In a robot's wrist, a bevel gear drives a toothed belt through a short shaft across the gear case. Measure along the shaft from the point where the gears' axes meet.

- Bevel gear: bore 15 mm, hub from 44 to 64, keyed and set in retaining compound. Its thrust pushes it outward.
- Two ball bearings 6202 (15 x 35 x 11) at 67 to 78 and 91 to 102, with a 15 mm oil seal between them.
- Belt pulley: bore 15 mm, from 102 to 129, keyed and set in retaining compound; belt in the middle. It must slide on by hand.
- Another gear pair turns within 30 mm of the datum. A cover closes the space at 138.
- Torque up to 13 N m, in both directions, at up to 3,400 rpm. Belt pull up to 850 N.
- The gear's end runs in oil.

Bore sizes fix 15 mm nearly everywhere, so the question is whether that is strong enough. The belt pulls 19 mm outside the outer bearing's middle: 850 x 19 = 16 N m, or 49 MPa, reversing with every turn. Torque adds 20 MPa of shear. 42CrMo4 leaves room for the notches of keyways and grooves.

The one collar is 20 mm across and fills the 3 mm between gear and inner bearing, so the gear's thrust goes straight into that bearing's inner ring.

From 67 to 102 the shaft is ground to 15.01 mm, tight in the bearings and smooth for the seal. Gear and pulley seats are 14.98 mm, so both slide on by hand.

Two keyways, 5 mm wide and 3 deep, lie in line: 16 mm long for the gear, 22 for the pulley. Grooves at 44 and 129 take circlips. The shaft runs from 41 to 132, clear of gears and cover.

CAD program (FreeCAD, mm):

```python
"""Large cross shaft."""

import FreeCAD as App
import Part
from FreeCAD import Vector

FIT = 0.02  # off a shaft or spigot that slips in
TIGHT = 0.01  # on a seat that holds a bearing ring, k5
KEY_WIDTH = 5
KEY_SIZES = {"Key": (16, 5, 3), "Key long": (22, 5, 3)}  # DIN 6885-1: length, height, depth in the shaft
CIRCLIPS = {15: (14.3, 1)}  # DIN 471: groove and thickness
CARTRIDGE_NOSE = 102
BIG = dict(start=67, front=44, back=64)  # a cartridge and its bevel gear
PULLEY_FLANGE = 2
PULLEY_FACE = 23
PULLEY_WIDTH = PULLEY_FLANGE + PULLEY_FACE
PULLEY_END = CARTRIDGE_NOSE + PULLEY_WIDTH + 2
BIG_KEY = (BIG["front"] + BIG["back"]) / 2
PULLEY_KEY = (CARTRIDGE_NOSE + PULLEY_END) / 2
KEYS = {
    "large cross shaft": (15, (BIG_KEY, "Key"), (PULLEY_KEY, "Key long")),
}  # diameter, places and sizes


def turn(profile):
    """Revolves a profile of (radius, height) about the z axis."""
    points = [Vector(radius, 0, height) for radius, height in profile]
    face = Part.Face(Part.makePolygon(points + points[:1]))
    return face.revolve(Vector(0, 0, 0), Vector(0, 0, 1), 360)


def key_shape(radius, height, length, width=KEY_WIDTH):
    """The round-ended outline of a key that lies along z."""
    half = width / 2
    low, high = height - length / 2, height + length / 2
    a = Vector(radius, -half, low + half)
    b = Vector(radius, half, low + half)
    c = Vector(radius, half, high - half)
    d = Vector(radius, -half, high - half)
    edges = [
        Part.Arc(a, Vector(radius, 0, low), b).toShape(),
        Part.LineSegment(b, c).toShape(),
        Part.Arc(c, Vector(radius, 0, high), d).toShape(),
        Part.LineSegment(d, a).toShape(),
    ]
    return Part.Face(Part.Wire(edges))


def recess(skin, bottom, low, high):
    return [(skin, low), (bottom / 2, low), (bottom / 2, high), (skin, high)]


def groove(diameter, face, way):
    """The profile of a circlip's groove beside the face that it holds."""
    bottom, thickness = CIRCLIPS[diameter]
    return recess(diameter / 2 - FIT / 2, bottom, *sorted((face, face + way * (thickness + 0.1))))


def keyed_shaft(name, profile):
    diameter, *seats = KEYS[name]
    shaft = turn(profile)
    for place, kind in seats:
        length, height, sunk = KEY_SIZES[kind]
        shaft = shaft.cut(key_shape(diameter / 2 - sunk, place, length).extrude(Vector(height, 0, 0)))
    return shaft


SEAT_15, TIGHT_15 = 15 / 2 - FIT / 2, 15 / 2 + TIGHT / 2
CHAMFER = 0.5


def gear_end(size):
    """The end of a shaft that carries a bevel gear, keyed and bonded."""
    end = size["front"] - 3
    return [(0, end), (SEAT_15 - CHAMFER, end), (SEAT_15, end + CHAMFER), *groove(15, size["front"], -1), (SEAT_15, size["back"])]


def bearing_run(size):
    return [(10, size["back"]), (10, size["start"]), (TIGHT_15, size["start"]), (TIGHT_15, CARTRIDGE_NOSE)]


PULLEY_SEAT = [
    (SEAT_15, CARTRIDGE_NOSE),
    *groove(15, PULLEY_END, 1),
    (SEAT_15, PULLEY_END + 3 - CHAMFER),
    (SEAT_15 - CHAMFER, PULLEY_END + 3),
    (0, PULLEY_END + 3),
]

result = keyed_shaft("large cross shaft", [*gear_end(BIG), *bearing_run(BIG), *PULLEY_SEAT])
Part.show(result)
```
